Mortar in a lining machine's hopper must slide down to a feed screw and leave no dead corners. This part is the hopper's bottom.

1. The screw is 95 mm across and turns on the datum axis.
2. Two hopper end walls stand 780 mm apart. A feed tube opens in the front one, on the axis, with a mouth of 106 mm.
3. The hopper's sides are 3 mm sheet. They come down at 52° to the horizontal and end 68 mm out on each side, level with the axis.
4. A washout pipe, 45 mm outside, leaves at 45° downward to the right, seen from the front, 210 mm ahead of the rear wall. It passes through the trough's wall, and its square end lies 50.5 mm from the axis.
5. The hopper holds 130 kg of wet, abrasive mortar.
6. Everything around it is welded steel. Six are needed a year.

A round bottom about the screw's axis leaves no corner where mortar can set. Its inside radius is 53 mm, the same as the feed tube's mouth, so the mortar meets no step at the front wall. The 95 mm screw then has 5.5 mm of room all round, except over the end of the washout pipe, which stands up to 2.5 mm into the trough and leaves 3 mm.

From the arc, a flat leg of 40 mm runs up each side at the hopper's 52° slope. The seams with the sides therefore lie level with the axis, in flat sheet and clear of the flights, where they weld easily.

The piece is 3 mm S235, like the sides it is welded to. It is laser-cut as a strip 780 mm long and about 180 wide, and rolled once, which needs no tool. The 46 mm washout hole is drilled after rolling, because its edge crosses from the arc into the flat leg and a hole cut in the flat would distort. A 45 mm hole would be the same size as the pipe and leave it no play; 46 mm gives it 0.5 mm all round, which the weld closes.

CAD program (CadQuery, mm):

```python
"""Hopper trough. The round bottom of the hopper, about the screw.

z runs forward along the screw's axis from the rear wall, x to the right as seen from the front, y up.
"""

import math
import cadquery as cq

HEAD_Z = 348  # screw's axis above the ground
HALF = 145  # half the hopper's width at its waist
WAIST_Z = 436
FRONT_WALL_Y, FRONT_WALL_T = 300, 10
REAR_WALL_Y = 1090
HOPPER_Y = FRONT_WALL_Y + FRONT_WALL_T
TROUGH_T = 3
TROUGH_R = 53
TROUGH_LEG = 40
TROUGH_INSET = 5.5
WASHOUT_Y = 880
WASHOUT_ANGLE = 45
WASHOUT_D = 45


def polar(r, angle):
    return cq.Vector(r * math.cos(math.radians(angle)), r * math.sin(math.radians(angle)), 0)


TROUGH_L = REAR_WALL_Y - HOPPER_Y
HOPPER_WAIST = cq.Vector(HALF - TROUGH_INSET, WAIST_Z - HEAD_Z + 4, 0)
TROUGH_MIDDLE_R = TROUGH_R + TROUGH_T / 2
HOPPER_SLOPE = math.degrees(math.atan2(HOPPER_WAIST.y, HOPPER_WAIST.x) + math.asin(TROUGH_MIDDLE_R / HOPPER_WAIST.Length))

# where the round bottom meets the straight legs, and the legs' upper ends
TROUGH_OUTER_R = TROUGH_R + TROUGH_T
leg = polar(TROUGH_LEG, HOPPER_SLOPE)
outer_bend = polar(TROUGH_OUTER_R, HOPPER_SLOPE - 90)
inner_bend = polar(TROUGH_R, HOPPER_SLOPE - 90)
outer_end = outer_bend + leg
inner_end = inner_bend + leg

trough = (
    cq.Workplane("XY")
    .moveTo(-outer_end.x, outer_end.y)
    .lineTo(-outer_bend.x, outer_bend.y)
    .threePointArc((0, -TROUGH_OUTER_R), (outer_bend.x, outer_bend.y))
    .lineTo(outer_end.x, outer_end.y)
    .lineTo(inner_end.x, inner_end.y)
    .lineTo(inner_bend.x, inner_bend.y)
    .threePointArc((0, -TROUGH_R), (-inner_bend.x, inner_bend.y))
    .lineTo(-inner_end.x, inner_end.y)
    .close()
    .extrude(TROUGH_L)
)

# washout hole, drilled towards the screw's axis from 1 outside the sheet
washout = cq.Plane(
    origin=polar(TROUGH_OUTER_R + 1, WASHOUT_ANGLE - 90) + cq.Vector(0, 0, REAR_WALL_Y - WASHOUT_Y),
    xDir=(0, 0, 1),
    normal=polar(-1, WASHOUT_ANGLE - 90),
)
trough = trough.cut(
    cq.Workplane(washout).circle((WASHOUT_D + 1) / 2).extrude(12)  # the pipe enters with 0.5 of play all round
)

result = trough
```
